We regulate chamber pressure by turning a plug across the exhaust line, and this is that plug. It turns 90° about z, at 0.6 N m. Heights count from the exhaust line's axis, which runs along x when the valve is open.

The plug runs in a PTFE liner of 28 mm bore with an 18 mm passage through it. The liner's floor is at z = -15 and the roof above at z = 15. A fixed 3 mm pin, 12 mm off the axis and 45° from the passage, between +x and -y, stands up to z = -12.5 and must stop the plug at both ends of its turn.

Below the liner come a shaft O-ring 10 x 2 at z = -20.5, a ball bearing of 10 mm bore at z = -33 to -28, and the motor's 6 mm D-shaft, which reaches up to z = -24. A key can get in from the -y side at z = -36.5, with the valve open.

The gas carries TEOS residue and fluorine, and leaves deposits. Yearly need: 150.

Plug and stem are one piece of 316L, which stands the exhaust gas and is electropolished. Plug, stem and motor socket are turned in one chucking, so they run true to each other in liner, bearing and motor.

The plug is 27.9 mm across, 0.05 mm clear of the liner all round, and 29 mm high, with 0.5 mm free at each end. Its 18 mm cross bore matches the passage. Turned by 90°, the solid side overlaps the passage by about 2.4 mm at each edge. The bore's edges wipe deposit off the liner as they pass.

A flat 7 mm from the axis, cut 3 mm high into the plug's foot, meets the pin at both ends of the quarter turn, so no separate stop arm is needed.

The 10 mm stem fits bearing and O-ring. Its socket is 6 mm across and 17 mm deep, which leaves 1 mm beyond the motor's shaft. An M3 cross thread at z = -36.5 takes the screw that grips the shaft's flat. Its mouth passes through the O-ring whenever the plug is fitted or drawn out, and a sharp one could cut the ring. So the mouth has a 90° countersink 4 mm across, with its rim rounded and polished; that leaves 1.5 mm of thread, or three turns.

The part in FreeCAD (millimetres):

```python
"""Throttle plug. Origin on the exhaust line's axis; the cross bore is open along x. The edges of the bore wipe the liner."""

import FreeCAD as App
import Part
from FreeCAD import Vector

# These three heights count from the chamber's underside; the first is the exhaust line's axis
GALLERY_Z = 50
THROTTLE_SET_Z = 13.5
PLUG_FOOT_Z = 10
PLUG_SOCKET = (6, 17)
PLUG_HALF = 14.5
PLUG_STEM_D = 10
PLUG_STOP_FLAT = (7, 3)
PLUG_D = 28
PLUG_PASSAGE = 18
SET_MOUTH_D = 4


def turned(profile):
    """Revolves a profile of (radius, height) about z."""
    points = [Vector(x, 0, z) for x, z in profile]
    face = Part.Face(Part.makePolygon(points + points[:1]))
    return face.revolve(Vector(0, 0, 0), Vector(0, 0, 1), 360)


r, stem, foot, (flat, high) = PLUG_D / 2 - 0.05, PLUG_STEM_D / 2 + 0.005, PLUG_FOOT_Z - GALLERY_Z, PLUG_STOP_FLAT
plug = turned([(0, foot), (stem - 0.5, foot), (stem, foot + 1), (stem, -PLUG_HALF), (r, -PLUG_HALF), (r, PLUG_HALF - 0.5), (r - 0.5, PLUG_HALF), (0, PLUG_HALF)])

passage = Part.makeCylinder(PLUG_PASSAGE / 2, PLUG_D, Vector(-PLUG_D / 2, 0, 0), Vector(1, 0, 0))
stop_flat = Part.makeBox(2 * r, r + 1 - flat, high, Vector(-r, -r - 1, -PLUG_HALF))
socket = Part.makeCylinder(PLUG_SOCKET[0] / 2, PLUG_SOCKET[1], Vector(0, 0, foot))
set_hole = Part.makeCylinder(3 / 2, PLUG_STEM_D, Vector(0, 0, THROTTLE_SET_Z - GALLERY_Z), Vector(0, -1, 0))
# A 90 degree countersink, which spares the O-ring; its rim is drawn sharp here, and must be rounded and polished on the part. The cone starts 1 outside the stem
set_mouth = Part.makeCone(SET_MOUTH_D / 2 + 1, SET_MOUTH_D / 2 - 1, 2, Vector(0, -stem - 1, THROTTLE_SET_Z - GALLERY_Z), Vector(0, 1, 0))

for tool in (passage, stop_flat, socket, set_hole, set_mouth):
    plug = plug.cut(tool)

result = plug
Part.show(result)
```
